- Stops three planet gears from drifting rearward in a greased gearhead.
- Datum: the front face of the fixed ring behind it, z forward. That face is flat from 39 to 53 mm diameter.
- Room: a 54 mm bore, from z 0 to a fixed step at z 0.6. The step is a ring of teeth with roots at 52.15 mm.
- Planets: 18.2 mm over the tips, on a 16.8 mm radius. Their rear faces are nominally at z 0.7 and may move back 0.2 mm. They turn at 500 rpm on their pins and orbit at 167 rpm.
- A 34 mm carrier turns inside at 667 rpm, with its front face at z 0.1.
- The planets have straight teeth, so the thrust is only incidental, but the contact rubs for the life of the unit.
- 3,000 a year.

The planets slide on this piece, so it has to be hard, flat and thin. Turning a thin ring and hardening it afterwards would warp it. I cut it by laser from spring steel strip that is already hard, and tumble the edges.

At 0.5 mm thick it keeps 0.1 mm of play in its 0.6 mm slot, so it is never pinched.

The outside is 53.5 mm. It drops into the 54 mm bore and still covers the tooth roots in front, so it cannot escape forward.

The bore is 35 mm. Even with the disc pushed fully to one side, 0.25 mm remains to the 34 mm carrier. It still covers the outer part of each planet, from 17.5 mm radius to the tips at 25.9 mm. Only 2 mm of the disc stands inward of the face that backs it.

The model, in build123d:

```python
"""Thrust disc. The output planets' rear thrust face, shut in between the two rings."""

from build123d import *

DISC_D, DISC_BORE, DISC_T = 53.5, 35, 0.5


def half_section(*corners):
    """The sketch of a turned piece: corners (diameter, z), with a third value where a corner is chamfered."""
    points = [Vector(c[0] / 2, c[1]) for c in corners]
    outline = []
    for k, corner in enumerate(corners):
        before, here, after = points[k - 1], points[k], points[(k + 1) % len(points)]
        outline += [here + (p - here).normalized() * corner[2] for p in (before, after)] if len(corner) > 2 else [here]
    return Plane.XZ * Face(Wire.make_polygon(outline))


def ring_section(bore, outside, length, inner=0, outer=0):
    inside, out = (inner,) * bool(inner), (outer,) * bool(outer)
    return half_section((bore, 0, *inside), (outside, 0, *out), (outside, length, *out), (bore, length, *inside))


bore = DISC_BORE
outside = DISC_D
length = DISC_T
inner = 0
outer = 0

with BuildPart() as part:
    revolve(ring_section(bore, outside, length, inner, outer), Axis.Z)

result = part.part
```
